A robot's lift is driven by a fixed, turning screw. Its nut pushes the torso up through this part, and the screw disappears inside it as the torso sinks.

- Lower end: a bronze nut, 35.8 mm outside, sits flush inside, with an M5 thread in each side 16 mm from its end. A sleeve may back the joint from outside.
- Upper end: the cross head's flat underside, 425 mm above the nut's lower face. A 35.8 mm plug with the same two M5 threads, 16 mm from the top, holds it there.
- In between, a 35.5 mm plastic bush on the screw's tip slides along the inside.
- It passes a round notch of 25 mm radius in the front edge of a fixed block.
- Push: up to 800 N.
- It's in plain view on the robot's front. One a year.

Nut, plug and sliding bush all want the same 36 mm bore, so this is a length of drawn tube, 40 x 2 mm in 6061-T6, sawn to 425 mm and cross-drilled in a jig. It keeps 5 mm from the notch and is painted white.

At the top the tube's end bears on the cross head. At the bottom the nut can only push through its two M5 screws, and that joint is the most loaded spot: 400 N on 5 x 2 mm of wall is 40 MPa. Along the tube 800 N on 239 mm² is only 3.4 MPa, and buckling is far off at this length, so a thicker wall would gain nothing.

Each end has one 5.5 mm hole straight through both walls, 16 mm in. The two ends are alike, so the tube can't be fitted upside down.

The model, in FreeCAD:

```python
"""Push tube."""

import FreeCAD as App
import Part
from FreeCAD import Vector

UP = Vector(0, 0, 1)
LEFT = Vector(1, 0, 0)
CLEAR = {2: 2.4, 2.5: 2.9, 3: 3.4, 4: 4.5, 5: 5.5, 6: 6.6, 8: 9}  # ISO 273 medium

CROSS_HEAD_Z = 1050
TUBE_Z = 625
TUBE_D = 40
TUBE_WALL = 2
TUBE_SCREW_IN = 16

TUBE_L = CROSS_HEAD_Z - TUBE_Z

tube = Part.makeCylinder(TUBE_D / 2, TUBE_L, Vector(0, 0, 0), UP)
tube = tube.cut(Part.makeCylinder(TUBE_D / 2 - TUBE_WALL, TUBE_L, Vector(0, 0, 0), UP))
for z in (TUBE_SCREW_IN, TUBE_L - TUBE_SCREW_IN):
    tube = tube.cut(Part.makeCylinder(CLEAR[5] / 2, 2 * TUBE_D, Vector(-TUBE_D, 0, z), LEFT))

result = tube
Part.show(result)
```
